- Sliding seal of a single-use 60 mL syringe; its front edge is also the mark for reading the volume.
- All positions run forward from the plane of the rod's pushing disc, 25.6 mm across, on which the seal's rear face sits.
- Rod: a 20 mm disc from 1.8 to 3.0 mm; a 23 mm head from 5.2 to 7.6 mm, its front edge bevelled 0.6 mm. A gate stub up to 2 mm wide and 1 mm high may stand at the head's centre. The seal must go on by a push and stay on under 60 N.
- Barrel: oiled polypropylene bore, 26.7 mm at zero and 26.82 mm at full, ending in a 20° conical shoulder with a 1 mm inside corner and an outlet of about 2.3 mm.
- Seals at 3 bar and at 88 kPa below ambient; starts at 30 N or less, glides at 15 N or less.
- Leaves almost no liquid behind.
- No latex; ethylene oxide; 0 to 45 °C.
- 10 million pieces yearly.

Two rounded ribs, 27.5 mm across, seal in series. Each gives 0.4 mm a side at zero. Over the rod's head the front rib has 2.25 mm of rubber, so its squeeze is 18%, and still 15% at full. Between the ribs the waist drops to 25.2 mm and stays off the wall, which saves friction.

The material is latex-free EPDM at 50 Shore A, compression moulded. The mould parts at the rear face, so flash stays off the ribs' crests.

The crown is solid and copies the 20° shoulder and its 1 mm corner, to push out nearly everything. Inside, a funnel as wide as the head leads to a 20 mm lip, which stretches 15% and snaps behind it. Under 60 N the lip bears 0.6 MPa on its 101 mm² ring; its hold needs a pull test. A small dimple clears the gate stub. Glide force also needs testing, since it rises with rib size.

The part in FreeCAD (millimetres):

```python
"""Stopper. Origin in the middle of the rear face, crown toward +z."""

from math import radians, sqrt, tan

import FreeCAD as App
import Part
from FreeCAD import Vector

BORE = 26.7  # at the zero line
SLOPE = tan(radians(20))  # of the shoulder and of the stopper's crown
INSIDE_ROUND = 1  # of the barrel's inside corner, which the crown's edge copies
LUER_BORE = 2.1  # at the tip
STOPPER_LENGTH = 8  # rear face to the front rib's leading edge
FRONT_RIB, REAR_RIB = 3, 2.4
CREST = 1.2  # of each rib, in from the ends
WAIST_D, WAIST_RAMP = 25.2, 0.3
SEAL_D, SEAL_RISE = 27.5, 0.7  # 2.5 to 3% over the tapered bore; ribs to ISO 3302-1 class M1, +-0.2
NECK_D, LIP_LENGTH = 20, 5.2  # the lip snaps behind the rod's head
LIP_LEAD = 1.8  # length of the funnel, whose mouth is as wide as the head
DIMPLE_D, DIMPLE_DEPTH = 4, 1.5  # room for the stub of the rod's gate
HEAD_D, HEAD_THICK, HEAD_LEAD = 23, 2.4, 0.6  # backs the front rib and the whole crown


def cone(d, base):
    """The point at diameter d on a cone of the shoulder's slope that leaves the bore at height base."""
    return Vector(d / 2, 0, base + (BORE - d) / 2 * SLOPE)


def revolve(wire):
    """The solid that a closed profile in the XZ plane sweeps around the z axis."""
    return Part.Face(wire).revolve(Vector(0, 0, 0), Vector(0, 0, 1), 360)


def stopper_pocket():
    """The room inside the stopper: funnel, lip, and a seat of the head's own shape."""
    roof = LIP_LENGTH + HEAD_THICK
    points = [(0, 0), (HEAD_D / 2, 0), (NECK_D / 2, LIP_LEAD), (NECK_D / 2, LIP_LENGTH),
              (HEAD_D / 2, LIP_LENGTH), (HEAD_D / 2, roof - HEAD_LEAD), (HEAD_D / 2 - HEAD_LEAD, roof),
              (DIMPLE_D / 2, roof), (DIMPLE_D / 4, roof + DIMPLE_DEPTH), (0, roof + DIMPLE_DEPTH), (0, 0)]
    return revolve(Part.makePolygon([Vector(x, 0, z) for x, z in points]))


front_rib = STOPPER_LENGTH - FRONT_RIB
foot = SEAL_D / 2 - SEAL_RISE
leading_edge = cone(BORE, STOPPER_LENGTH)  # the volume is read here
nose = cone(LUER_BORE, STOPPER_LENGTH)

# The round at the leading edge touches the front rib's arc from inside and the crown from below
front_foot = Vector(foot, 0, front_rib)
front_crest = Vector(SEAL_D / 2, 0, STOPPER_LENGTH - CREST)
rib_circle = Part.Arc(front_foot, front_crest, leading_edge).toShape().Curve
along = (nose - leading_edge).normalize()
inward = Vector(-along.z, 0, along.x)
offset = leading_edge + inward * INSIDE_ROUND - rib_circle.Center
reach = offset.dot(along)
setback = -reach - sqrt(reach ** 2 - offset.dot(offset) + (rib_circle.Radius - INSIDE_ROUND) ** 2)
crown_start = leading_edge + along * setback
round_center = crown_start + inward * INSIDE_ROUND
rib_end = round_center + (round_center - rib_circle.Center).normalize() * INSIDE_ROUND
round_middle = round_center + (leading_edge - round_center).normalize() * INSIDE_ROUND

# Two rounded ribs, the waist between them, and the crown
rear_start = Vector(foot, 0, 0)
rear_end = Vector(foot, 0, REAR_RIB)
waist = Part.makePolygon([rear_end,
                          Vector(WAIST_D / 2, 0, REAR_RIB + WAIST_RAMP),
                          Vector(WAIST_D / 2, 0, front_rib - WAIST_RAMP),
                          front_foot])
crown = Part.makePolygon([crown_start, nose, Vector(0, 0, nose.z), Vector(0, 0, 0), rear_start])
outside = Part.Wire(
    [Part.Arc(rear_start, Vector(SEAL_D / 2, 0, CREST), rear_end).toShape()]
    + waist.Edges
    + [Part.Arc(front_foot, front_crest, rib_end).toShape(),
       Part.Arc(rib_end, round_middle, crown_start).toShape()]
    + crown.Edges)
stopper = revolve(outside).cut(stopper_pocket())

result = stopper
Part.show(result)
```
